Inside a spring balancer, three nested coil springs push on a disc at the end of a pull rod. Design the disc; 300 a year.

Datum is the plane where the springs end, positive away from them. The springs lie between diameters of 100 and 198 mm and press with 9 to 18.2 kN. The rod is 50.8 mm thick, comes through the springs, and has an M20 thread in its end, which lies at 0. Round it runs a stop tube, 95 mm outside up to its shoulder at -20, with a spigot of 88.06 × 11 mm that your part must hold. The can's bore is 203.2 mm, and steel must not run on it: an acetal ring, 12.8 mm wide with a bore of 190, will guide you. The can's head comes as near as +38.

For fitting, two M12 screws press on the side facing the head, 64 mm off the axis, and take the springs' force. The inside is greased.

Everything here is round and concentric, so I turn it from a sawn C45 blank.

A 198 mm flange seats all three springs, and a 96 mm hub, 20 mm long, centres the inner one. The hub's end is bored 88 mm, 12 deep, for the tube's spigot. Behind that, a bore of 50.84 takes the last 8 mm of the rod and keeps it square.

An M20 screw holds the rod through 14 mm of steel. At 18.2 kN its head presses with about 56 MPa, and the steel round the head shears at 14 MPa. A 33 mm recess sinks the head 8 mm, so its top stands at +34, clear of the can's head.

The guide ring sits on a 190 mm seat, 13 mm wide, and snaps over a bead of 191.4. The face beyond stays flat, so the two fitting screws find a seat wherever the piston has turned.

CAD program (CadQuery, mm):

```python
"""Piston. z = 0 is the hub's free end; the springs end at z = 20, the brief's datum, and +z points away from them."""

import cadquery as cq

LEAD = 0.5  # lead-in chamfer of turned pieces

SPRING_GUIDE = 96
PISTON_ROD_D = 50.8
RING_SEAT = 190

guide_r = SPRING_GUIDE / 2
flange_r = 198 / 2
seat_r = RING_SEAT / 2
lip_r = (RING_SEAT + 1.4) / 2
hub_bore_r = 88 / 2
rod_r = (PISTON_ROD_D + 0.04) / 2
screw_r = 22 / 2

# Half section of (radius, z) points: up the outside, then down the bore
half_section = [
    (guide_r - LEAD, 0),
    (guide_r, LEAD),
    (guide_r, 20),
    (flange_r - LEAD, 20),
    (flange_r, 20 + LEAD),
    (flange_r, 26 - LEAD),
    (flange_r - LEAD, 26),
    (seat_r, 26),
    (seat_r, 39),
    (lip_r - LEAD, 39),
    (lip_r, 39 + LEAD),
    (lip_r, 42 - LEAD),
    (lip_r - LEAD, 42),
    (screw_r, 42),
    (screw_r, 20 + LEAD),
    (screw_r + LEAD, 20),
    (rod_r, 20),
    (rod_r, 12 + LEAD),
    (rod_r + LEAD, 12),
    (hub_bore_r, 12),
    (hub_bore_r, LEAD),
    (hub_bore_r + LEAD, 0),
]

piston = cq.Workplane("XZ").polyline(half_section).close().revolve(360, (0, 0), (0, 1))

# Counterbore whose floor lies at z = 34
spotface = cq.Workplane("XY", origin=(0, 0, 34)).circle(33 / 2).extrude(8)

result = piston.cut(spotface)
```
